- Gives a light indoor robot its grip on tiles, laminate and wood, without marking them.
- Sits on a plastic wheel: seat 12.6 mm across and 3.6 mm wide, with a 14 mm flange on the inner side. The outer side is open, with a small chamfer, and the tyre is pushed on from there by hand, without glue.
- The axle's centre is 8 mm above the floor.
- Load 0.55 N, briefly 83 N. The tread pulls with up to 0.4 N.
- The wheel also gets turned on the spot about a vertical axis 12.2 mm inboard of the seat's middle, and should scrub there evenly.
- Two per robot, 400,000 a year.

An axle 8 mm up asks for a 16 mm tyre. I mould it in TPE, which grips smooth floors and, unlike vulcanised rubber, runs in an ordinary fast moulding cycle. A light grade leaves no dark marks.

The bore is 12.2 mm on a 12.6 mm seat. This 3% stretch holds the tyre without glue, and it can still be pushed on by hand. It fills the seat's 3.6 mm width and leans on the flange.

The tread is crowned: 16 mm across in the middle, 15 mm at the edges. So it touches the floor at its middle, and the scrubbing arm stays near 12.2 mm however the wheel is turned. The crown also gives the mould its parting line, with the tread falling away on both sides.

The section is 1.9 mm thick at the crown and 1.4 mm at the edges.

All these are sizes as moulded. Stretched onto its seat, the tyre grows to about 16.3 mm, which lifts the axle by about 0.15 mm. I leave it so: the soft crown gives a little of that back under the robot's weight, and the tyre still turns free under the turret's roof, which is 8.6 mm above the axle's centre.

CAD program (OpenSCAD, mm):

```openscad
// Tyre, as moulded. The axle runs along z, which points outward; z = 0 is the inner face of the wheel's flange, and the seat starts at WHEEL_FLANGE.

$fn = 96;

WHEEL_D = 16;
WHEEL_W = 4.4;
WHEEL_SEAT_D = 12.6;
WHEEL_FLANGE = 0.8;
TYRE_STRETCH = 0.03;

seat = (1 - TYRE_STRETCH) * WHEEL_SEAT_D / 2;
r = WHEEL_D / 2;

// The tread is an arc that bulges by crown over the tyre's width
crown = 0.5;
half_w = (WHEEL_W - WHEEL_FLANGE) / 2;
tread_r = (half_w * half_w + crown * crown) / (2 * crown);
tread_a = asin(half_w / tread_r);
steps = 24;

module profile() {
    polygon(concat(
        [[seat, WHEEL_W], [seat, WHEEL_FLANGE]],
        [for (i = [0 : steps])
            let (a = tread_a * (2 * i / steps - 1))
            [r - tread_r + tread_r * cos(a),
             (WHEEL_FLANGE + WHEEL_W) / 2 + tread_r * sin(a)]]
    ));
}

rotate_extrude() profile();
```
